A thumb on the front end of this part drives the blade of a pocket pill splitter. Datum: the base's front lower edge, tool shut; y back, z up, in mm.

- Base: 35 wide. Rim at z 12.5, falling 11° behind y 42. Land at y 40.5–45 between a tray of loose halves, which must stay there, and a deck 29.6 wide with walls up to z 20.
- Hinge block: 23.5 wide, top at z 12.8, with 4.2 eyes in its ends at y 84.5, z 5 and ramps above them.
- Catch: nubs 0.7 high on the deck's sides at y 70, z 9.
- Blade: 25.4 x 9 x 0.5, with three 1.5 holes at 10.5 pitch, 1.5 from its back. Edge from y 49, z 16.4 to y 74, z 11.6.
- Loads: thumb 40 N, blade 120 N, each pivot 40 N.
- Opens past upright; holds where left.
- Glossy, hand-washed, 300,000 yearly.

The blade's 120 N should go straight into the shell, so the roof itself backs the blade and thickens toward the hinge. Jaws stand left and right of the blade in turn, which spares the mould a thin steel fin; three of them are heat-staked through its holes.

I use ABS, which is stiff, glossy and springy enough to snap on. Two 4 mm studs, 1.2 mm long, stand on webs 23 mm apart. Against the 23.5 mm block each side stays sprung by 0.25 mm, which centres the blade and gives friction. Snapping on spreads each side 1.4 mm, so the roof's window has 6.5 mm corners. Through that window the mould forms the studs without slides.

The front wall is the stop; the skirts stay 0.3 mm off the ledges. A cross wall over the land keeps loose halves from the blade. Dimples 0.35 mm deep take the nubs, and five low ribs give the thumb grip.

The model, in CadQuery:

```python
"""Lid."""

from math import cos, radians, sin, tan
import cadquery as cq

WIDTH = 35
WALL = 2
SIDE = 2.3
DRAFT = 1
RIB_DRAFT = 0.5
EDGE_R = 1.2
INSIDE_R = 0.5
SMALL_R = 0.3
RIM_Z = 12.5
KNEE_Y = 42
SLOPE = 11  # of the ledges, the deck and the blade
PLAY = 0.25
DECK_RISE = 3.8
CROWN = 1  # the tablet breaks over this ridge
RIB = 1.3  # length of the stop at the blade's front end; the rear one is drawn twice as long
PIVOT_Y = 84.5
PIVOT_Z = 5
CHEEK_R = 4.5
CHEEK_STEP = 0.1
STUD_D = 4
STUD_L = 1.2
STUD_R = 0.2
NUB_Y = 70
NUB_L = 6
NUB_W = 3.4
NUB_H = 0.7
NUB_FLANK = 25
DIMPLE = 0.35
DIMPLE_UP = 0.2  # it sits so much higher than the nub, whose flank then draws the lid down
RELIEF = 0.3  # the front wall is the stop; under a heavy hand the skirts land before the edge does
NOSE = (0.8, 17)
RIDGE = (46.5, 28)
RIDGE_R = 4
TAIL_Z = 21
TAIL_LEAN = 3
CROSS_Y = 42.5
CROSS_T = 1.2
WINDOW_W = 23
WINDOW_Y = 77  # where it ends in the roof
WINDOW_R = 6.5  # its corners there carry the cut, and bend as the cheeks spread
WEB = 1.6  # the window's side walls, which carry the studs
GUSSET_Y = 67  # each web runs out along the roof to here
GUSSET_Z = 17
GUSSET_R = 8
GRIPS = 5
GRIP_FROM = 4.5
GRIP_PITCH = 2.2
GRIP_L = 31
GRIP_W = 1.6
GRIP_H = 0.8
GRIP_FLANK = 20
BLADE_L = 25.4
BLADE_W = 9
BLADE_T = 0.5
BLADE_END = 74
EDGE_GAP = 0.5  # over the crown, lid shut
BARE = 6  # so much of the blade's width stands out of its seat
JAW_T = 1.5  # the seat's jaws stand left and right in turn, so that the mould needs no thin fin
JAW_GAP = 1
JAW_R = 0.8
KEY_D = 1.5  # a hot punch stakes a jaw into each of these holes
KEY_PITCH = 10.5
KEYS = 3
HEAD_D = 2
HEAD_H = 0.3


def slant(angle):
    return tan(radians(angle))


def ledge(y, rise=0):
    """The place at y on the base's sloping ledge, or so far above it."""
    return y, RIM_Z - (y - KNEE_Y) * slant(SLOPE) + rise


def ceiling(y, rise=0):
    """The place at y under the lid's rear roof, which backs the blade and thickens toward the hinge, or so far above it."""
    return ledge(y, EDGE_RISE + BLADE_W / cos(radians(SLOPE)) + rise)


def cheek(side, z, inset=0):
    """The place at height z on the front (-1) or rear (1) tangent of the lid's round cheek."""
    return PIVOT_Y + side * (CHEEK_R / cos(radians(TAIL_LEAN)) - inset) - (z - PIVOT_Z) * slant(TAIL_LEAN), z


INNER = WIDTH / 2 - SIDE
DECK_X = INNER - PLAY
EDGE_RISE = DECK_RISE + CROWN + EDGE_GAP
DOWNHILL = (0, 1, -slant(SLOPE))
LIP = (RIM_Z * slant(DRAFT), RIM_Z)
HEEL = cheek(-1, ledge(PIVOT_Y - CHEEK_R, RELIEF)[1])
BEHIND = PIVOT_Y + 4 * CHEEK_R
KEY_AT = [((i - (KEYS - 1) / 2) * KEY_PITCH - BLADE_L / 2, (BARE + BLADE_W) / 2) for i in range(KEYS)]
BLADE_PLACE = cq.Plane((0, *ledge(BLADE_END, EDGE_RISE)), DOWNHILL, (1, 0, 0))


def side_view():
    """A workplane for side views, well to the left of the lid."""
    return cq.Workplane("YZ", origin=(-2 * WIDTH, 0, 0))


def across(profile, half, angle=DRAFT, z=0):
    """A side view (a closed outline or its corners) drawn across x: half wide each way at height z, narrowing upward by angle."""
    if isinstance(profile, list):
        profile = side_view().polyline(profile).close()
    low, high = -2 * WALL, RIDGE[1] + WALL
    front = [(side * (half - (level - z) * slant(angle)), level) for side, level in ((-1, low), (1, low), (1, high), (-1, high))]
    return profile.extrude(4 * WIDTH).intersect(cq.Workplane("XZ").polyline(front).close().extrude(-2 * BEHIND))


def downhill(section, place, length):
    """A front view (its corners) drawn from place along the slope, so far in y."""
    y, z = place
    outline = cq.Wire.makePolygon([(x, y, z + up) for x, up in section], close=True)
    return cq.Workplane(obj=cq.Solid.extrudeLinear(cq.Face.makeFromWires(outline), cq.Vector(DOWNHILL) * length))


def nubs(height, rise=0):
    """The catch's two nubs, their crests so far out from the deck's sides"""
    y, z = ledge(NUB_Y, DECK_RISE / 2 + rise)
    thick = NUB_H + NUB_W * slant(DRAFT)
    return (
        cq.Workplane(cq.Plane((DECK_X - z * slant(DRAFT) + height - thick, y, z), DOWNHILL, (1, 0, 0)))
        .slot2D(NUB_L, NUB_W)
        .extrude(thick, taper=90 - NUB_FLANK)
        .mirror("YZ", union=True)
    )


def lid_body(half, angle, z):
    """The lid's outside, solid, with its edges rounded."""
    out, up = CHEEK_R * cos(radians(TAIL_LEAN)), CHEEK_R * sin(radians(TAIL_LEAN))
    side = (
        side_view()
        .moveTo(PIVOT_Y - out, PIVOT_Z - up)
        .threePointArc((PIVOT_Y + up, PIVOT_Z - out), (PIVOT_Y + out, PIVOT_Z + up))
        .lineTo(*cheek(1, TAIL_Z))
        .lineTo(*RIDGE)
        .lineTo(*NOSE)
        .lineTo(*LIP)
        .lineTo(*ledge(KNEE_Y, RELIEF))
        .lineTo(*HEEL)
        .close()
    )

    def rounded(edge):
        at = edge.Center()
        return abs(at.x) > INNER or at.y < WALL or abs(at.z - TAIL_Z) < SMALL_R

    return across(side, half, angle, z).edges(">Z").fillet(RIDGE_R).edges().filter(rounded).fillet(EDGE_R)


def webs():
    """The window's side walls, each with a gusset under the roof"""
    knee = cheek(-1, GUSSET_Z)
    side = [cheek(-1, -WALL), (BEHIND, -WALL), ceiling(BEHIND, WALL), ceiling(GUSSET_Y, WALL), ceiling(GUSSET_Y), knee]
    return (
        across(side, WINDOW_W / 2 + WEB, -DRAFT, PIVOT_Z)
        .edges(cq.selectors.NearestToPointSelector((0, *knee)))
        .fillet(GUSSET_R)
    )


def lid_room():
    """The inside of the lid, open below and between the webs, less the cross wall that shuts the tray off from the blade."""
    cross_wall = (
        cq.Workplane("XY", origin=(0, CROSS_Y, RIM_Z + RELIEF))
        .rect(WIDTH, CROSS_T)
        .extrude(RIDGE[1], taper=-RIB_DRAFT)
    )

    def rounded(edge):
        at = edge.Center()
        upper = edge.BoundingBox().zmax > RIM_Z + 2 * RELIEF
        return upper and (at.y < GUSSET_Y - WALL or abs(at.x) > INNER - INSIDE_R)

    room = (
        across([(WALL, 0), cheek(1, 0, WALL), ceiling(cheek(1, TAIL_Z - WALL, WALL)[0]), ceiling(RIDGE[0]), (NOSE[0] + WALL, NOSE[1] - WALL + SMALL_R)], INNER)
        .cut(cross_wall)
        .cut(webs())
        .edges()
        .filter(rounded)
        .fillet(INSIDE_R)
    )
    # Between the webs the rear is open, and a haunch joins each to the roof
    between = (
        across([(GUSSET_Y - WALL, 0), (BEHIND, 0), ceiling(BEHIND), ceiling(GUSSET_Y - WALL)], WINDOW_W / 2, RIB_DRAFT, PIVOT_Z)
        .edges(">>Z[-2]")
        .fillet(EDGE_R)
    )
    return room.union(between)


def window():
    """The opening in the lid's rear. The mould forms the tops of the studs through its part in the roof"""
    sections = [
        cq.Sketch()
        .rect(WINDOW_W + 2 * (z - PIVOT_Z) * slant(DRAFT), WIDTH)
        .vertices()
        .fillet(radius)
        .moved(cq.Location((0, front + WIDTH / 2, z)))
        for z, front, radius in ((PIVOT_Z, PIVOT_Y - STUD_D, STUD_D / 2), (TAIL_Z + WALL, WINDOW_Y, WINDOW_R))
    ]
    return cq.Workplane("XY").placeSketch(*sections).loft()


def seat():
    """The blade's seat: a stop at each end, and between them jaws with a lead-in"""
    inner, outer, tip = BLADE_T / 2, BLADE_T / 2 + JAW_T, (BARE - BLADE_W) / cos(radians(SLOPE))
    first, last = (BLADE_PLACE.toWorldCoords(corner).y for corner in ((-BLADE_L, BARE), (0, BLADE_W)))
    pitch = (last - first + JAW_GAP) / (2 * KEYS - 1)
    flank = [(outer + tip * slant(DRAFT), tip), (outer, INSIDE_R)]
    jaw = [(inner, INSIDE_R), (inner, tip + INSIDE_R), (inner + SMALL_R, tip), *flank]
    jaws = cq.Workplane("XY")
    for y, length in ((first - RIB, RIB), (last, 2 * RIB)):
        jaws = jaws.union(downhill([*flank, *[(-x, z) for x, z in reversed(flank)]], ceiling(y), length))
    for i in range(2 * KEYS - 1):
        jaws = jaws.union(downhill([((-1) ** i * x, z) for x, z in jaw], ceiling(first + i * pitch), pitch - JAW_GAP))
    return jaws


def moulded_lid():
    """The lid as it leaves the mould."""
    roof = cq.Plane((0, *NOSE), (1, 0, 0), (0, NOSE[1] - RIDGE[1], RIDGE[0] - NOSE[0]))
    below = across([(HEEL[0] - WALL, 0), (BEHIND, 0), cheek(1, PIVOT_Z), (HEEL[0], HEEL[1] - CHEEK_STEP)], WIDTH)

    def jaw_root(edge):
        at = edge.Center()
        return JAW_T < abs(at.x) < JAW_T + BLADE_T / 2 and at.z > ceiling(at.y, -SMALL_R)[1]

    # Shell; below the parting line the cheeks step back and lean inward
    lid = (
        lid_body(WIDTH / 2 - PIVOT_Z * slant(DRAFT) - CHEEK_STEP, -DRAFT, PIVOT_Z)
        .intersect(below)
        .union(lid_body(WIDTH / 2, DRAFT, 0).cut(below))
        .cut(lid_room())
        .union(seat())
        .edges()
        .filter(jaw_root)
        .fillet(JAW_R)
        .cut(window())
        .cut(nubs(PLAY + DIMPLE, DIMPLE_UP))
    )
    # Studs
    studs = (
        cq.Workplane("YZ", origin=(WINDOW_W / 2 - STUD_L, PIVOT_Y, PIVOT_Z))
        .circle(STUD_D / 2)
        .extrude(STUD_L + WEB / 2)
        .faces("<X")
        .edges()
        .fillet(STUD_R)
        .mirror("YZ", union=True)
    )
    # Thumb grip
    grip = (
        cq.Workplane(roof)
        .pushPoints([(0, GRIP_FROM + i * GRIP_PITCH) for i in range(GRIPS)])
        .slot2D(GRIP_L, GRIP_W)
        .extrude(GRIP_H, taper=GRIP_FLANK)
        .edges(cq.selectors.DirectionMinMaxSelector(roof.zDir))
        .fillet(SMALL_R)
    )
    return lid.union(studs).union(grip)


def stakes(offset, diameter, length):
    """A cylinder at each of the blade's holes, from so far off the blade's middle plane."""
    return cq.Workplane(BLADE_PLACE).workplane(offset=offset).pushPoints(KEY_AT).circle(diameter / 2).extrude(length)


# Stakes: what the punch sinks into a jaw runs through the blade's hole, and forms a head in the anvil
sink = HEAD_H + BLADE_T * (KEY_D / HEAD_D) ** 2
result = (
    moulded_lid()
    .union(stakes(-BLADE_T / 2, KEY_D, BLADE_T))
    .union(stakes(-BLADE_T / 2 - HEAD_H, HEAD_D, HEAD_H))
    .cut(stakes(BLADE_T / 2 + JAW_T - sink, HEAD_D, 2 * sink))
)
```
